This is the top skin of a trolley cabinet: a low deck under a robot arm, rising to a sample table. Datum: the arm's vertical axis at deck level, x forward.

- Deck from x = −255 to 106; table 61 mm higher, from x = 203 to 695; 632 mm wide between the side skins.
- A 20 mm plate lies under the deck, from x = −250 to 100 and 628 wide. The arm's foot stands on it, from x = −102 to 100 and 200 wide.
- Cable openings 44 × 110 at x = −144 and −211.
- Screws into the plate: M6, three on a 48 circle at (−214, ±278); M4 at (−112 and −192, ±80.5); M4, three on a 54 circle at (58, 145), round a 13 mm lead hole.
- Table screws, M4, at x = 267 and 615, y = ±250.
- Two door-lock cams rise behind the front edge, to 11 mm below the table's top.
- 20 a year.

One folded sheet makes deck, slope, table and front edge without a seam between them where water could get in. I use 2 mm DC01, laser-cut flat with all its openings, except for the front edge of the arm's window, and then bent, which needs no tools at 20 a year.

The slope joins the two levels at about 32°. At the front the sheet turns down by 22 mm. The lock cams end 11 mm below the table's top, so they overlap the lip by 11 mm, and the lip stiffens the table's free edge.

The arm must not stand on thin sheet. A window from x = −104 to 101, 202 mm wide, leaves the plate bare there, with 1 to 2 mm round the foot. But the plate ends at x = 100, so in front of the foot a slit 1 mm wide is open to the cabinet, and water on the deck would run in. So once the arm is bolted down, and before the trolley is used, the gap is filled with silicone sealant round the foot, as far as the box behind it, which has a foam seal of its own. I use a neutral-curing silicone, as the acetic kind would rust the bare plate. If the arm has to come off, the sealant is cut with a knife, and renewed afterwards.

The window's front edge lies only 5 mm from the bend at the slope's foot. A die for 2 mm sheet is 12 to 16 mm wide, so a cut edge would sink into it and the bend would warp. The straight 170 mm of that edge therefore stay uncut until the sheet is bent, and are then cut with a thin disc. The model shows the finished sheet, with that edge cut. The table holes are 5.5 mm for M4 screws, which allows for a welded frame's errors. The 2 mm inside bend radius suits the sheet's thickness.

The model, in FreeCAD:

```python
"""Top sheet. Deck, slope, table and the lip behind which the door's locks catch.

The origin is on the arm's axis at floor level, so the deck's top is at z = 508."""

import math
import FreeCAD as App
import Part
from FreeCAD import Vector

FOOT = 200
BASE_BACK = -102
BACK, FRONT, HALF = -255, 695, 318
DECK = 508
TABLE = 569
SLOPE_X = (103, 203)
SKIN, LIP = 2, 22
CABLE_WAY_X, MAINS_WAY_X, CABLE_WAY = -144, -211, (44, 110)  # two openings in the deck: mains and switch leads stay apart from the hoses
PLATFORM_X = (267, 615)
PLATFORM_Y = 250
HANDLE_X = -214
HANDLE_Y = 278
HANDLE_FOOT = 64
BOX_HALF = 70
BEACON_AT, BEACON_CIRCLE, BEACON_TURN = (58, 145), 54, 68
PLATE_TOP = DECK - SKIN
INSIDE = HALF - SKIN
CLEARANCE = {3: 3.4, 4: 4.5, 5: 5.5, 6: 6.6, 8: 9, 10: 11}


def polar(r, angle):
    return r * math.cos(math.radians(angle)), r * math.sin(math.radians(angle))


def ring(count, d, first=0, centre=(0, 0)):
    return [(centre[0] + u, centre[1] + v) for u, v in (polar(d / 2, first + 360 * k / count) for k in range(count))]


def drilled(spots, d, top):
    return [Part.makeCylinder(d / 2, SKIN, Vector(x, y, top - SKIN)) for x, y in spots]


def cleared(spots, size, top):
    return drilled(spots, CLEARANCE[size], top)


def outline(points):
    """A face from (x, y, r) corners; the third number rounds that corner."""
    corners = [Vector(x, y, 0) for x, y, r in points]
    starts, ends, arcs = [], [], []
    for k, corner in enumerate(corners):
        r = points[k][2]
        start = end = corner
        arc = None
        if r:
            before = (corners[k - 1] - corner).normalize()
            after = (corners[(k + 1) % len(corners)] - corner).normalize()
            half = before.getAngle(after) / 2
            start = corner + before * (r / math.tan(half))
            end = corner + after * (r / math.tan(half))
            middle = corner + (before + after).normalize() * (r / math.sin(half) - r)
            arc = Part.Arc(start, middle, end).toShape()
        starts.append(start)
        ends.append(end)
        arcs.append(arc)
    edges = []
    for k, arc in enumerate(arcs):
        if arc:
            edges.append(arc)
        edges.append(Part.LineSegment(ends[k], starts[(k + 1) % len(starts)]).toShape())
    return Part.Face(Part.Wire(edges))


def panel(u, v, r=0):
    """A rectangle between two u and two v, with corners of radius r."""
    return outline([(u[0], v[0], r), (u[1], v[0], r), (u[1], v[1], r), (u[0], v[1], r)])


def span(width, middle=0):
    return middle - width / 2, middle + width / 2


def bent(points, thickness, radius):
    """The section of a bent sheet. The points run along one face, with the metal on their left."""
    ways = [(Vector(*b, 0) - Vector(*a, 0)).normalize() for a, b in zip(points, points[1:])]
    lefts = [Vector(-w.y, w.x, 0) for w in ways]
    near, far = [], []
    for k, point in enumerate(points):
        a, b = lefts[max(k - 1, 0)], lefts[min(k, len(lefts) - 1)]
        other = Vector(*point, 0) + (a + b) * (thickness / (1 + a.dot(b)))
        turn = a.cross(b).z
        radii = (0, 0) if abs(turn) < 1e-9 else (radius + thickness, radius)[::1 if turn > 0 else -1]
        near.append((*point, radii[0]))
        far.append((other.x, other.y, radii[1]))
    return outline(near + far[::-1])


HANDLE_BOLTS = ring(3, HANDLE_FOOT - 16)
HANDLE_SCREWS = [(HANDLE_X + u, y + v) for y in (-HANDLE_Y, HANDLE_Y) for u, v in HANDLE_BOLTS]
BOX_FOOT = 18
BOX_SCREWS = [(x, y) for x in (-112, -192) for y in span(2 * BOX_HALF + BOX_FOOT + 3)]  # M4, for the feet of a box on the deck
BEACON_SCREWS = ring(3, BEACON_CIRCLE, BEACON_TURN, BEACON_AT)
BEACON_HOLE = 13


def cable_way(x=0):
    return panel(span(CABLE_WAY[0], x), span(CABLE_WAY[1]), 12)


def arm_seat():
    """The arm's window. Its front edge is cut after bending, and the gap round the foot is filled with sealant."""
    return panel((BASE_BACK - 2, FOOT / 2 + 1), span(FOOT + 2), 16)


PLATFORM_SCREWS = [(x, y) for x in PLATFORM_X for y in (-PLATFORM_Y, PLATFORM_Y)]

section = bent([(FRONT, TABLE - LIP), (FRONT, TABLE), (SLOPE_X[1], TABLE), (SLOPE_X[0] + 3, DECK), (BACK, DECK)], SKIN, SKIN)
section.Placement = App.Placement(Vector(0, INSIDE, 0), App.Rotation(Vector(1, 0, 0), 90))
part = section.extrude(Vector(0, -2 * INSIDE, 0))

openings = [opening.translated(Vector(0, 0, PLATE_TOP)).extrude(Vector(0, 0, SKIN))
            for opening in (cable_way(CABLE_WAY_X), cable_way(MAINS_WAY_X), arm_seat())]
holes = (cleared(HANDLE_SCREWS, 6, DECK) + cleared(BOX_SCREWS + BEACON_SCREWS, 4, DECK)
         + drilled([BEACON_AT], BEACON_HOLE, DECK) + cleared(PLATFORM_SCREWS, 5, TABLE))

result = part.cut(openings + holes)
Part.show(result)
```
